- Upright at each corner of a robot's welded steel frame; 400 a year.
- It stands on a steel bridge at 74 mm above the floor and carries the top frame, whose underside is at 362. Both joints are welded.
- Steel shelves are threaded over it and welded: square holes of 20.6, corner radius 2.
- At the front, a thin liner is screwed to its outward face with M4 at height 246. At the rear, a battery strap is screwed to that face with M4 at height 130.
- Load: about 5 kg of shelves and electronics, plus 10 N from the strap in hard braking.
- Indoors, coated together with the frame.

The shelves' holes call for a 20 mm square section, and everything around it is welded steel, so this is S235 square tube, sawn to 362 − 74 = 288.

Strength doesn't set the wall: 50 N on the 125 mm² beside a screw hole is 0.4 MPa. A 2 mm wall is easy to weld to 4 mm plate, and it suits M4 blind rivet nuts, which the closed tube needs because nobody can reach inside it. The tube's outer corners, R3, pass the holes' R2.

One face has two 6 mm holes for those nuts, 56 and 172 above the foot. Front posts use the upper one and rear posts the lower. Drilling both in every post makes all four the same piece; the rear ones are simply turned round.

The part in build123d (millimetres):

```python
"""Post. Its foot lies on z = 0, which is 74 above the floor."""

from build123d import *

SHELL_TOP = 366
SLOT_LOW = 228
SLOT_HIGH = 264
PLATE_T = 4
TUBE, TUBE_WALL, TUBE_R = 20, 2, 3
CASTOR_H = 70
BRIDGE_TOP = CASTOR_H + PLATE_T
FRAME_TOP = SHELL_TOP - PLATE_T                            # underside of the top frame
RIVET_NUT_D = 6
STRAP_Z = 130
DOWN = (Align.CENTER, Align.CENTER, Align.MAX)


def facing(point, way):
    """A place whose z points that way."""
    return Plane(point, z_dir=way).location


def drill(places, d, depth):
    """Holes that run from each place against its z."""
    with Locations(*places):
        Cylinder(d / 2, depth, align=DOWN, mode=Mode.SUBTRACT)


def frame_tube(length):
    with BuildPart() as tube:
        with BuildSketch():
            RectangleRounded(TUBE, TUBE, TUBE_R)
            RectangleRounded(TUBE - 2 * TUBE_WALL, TUBE - 2 * TUBE_WALL, TUBE_R - TUBE_WALL, mode=Mode.SUBTRACT)
        extrude(amount=length)
    return tube.part


with BuildPart() as tube:
    add(frame_tube(FRAME_TOP - BRIDGE_TOP))
    drill([facing((-TUBE / 2, 0, z - BRIDGE_TOP), (-1, 0, 0)) for z in (STRAP_Z, (SLOT_LOW + SLOT_HIGH) / 2)], RIVET_NUT_D, TUBE_WALL)  # rivet nuts: battery strap at the rear, liner in front

result = tube.part
```
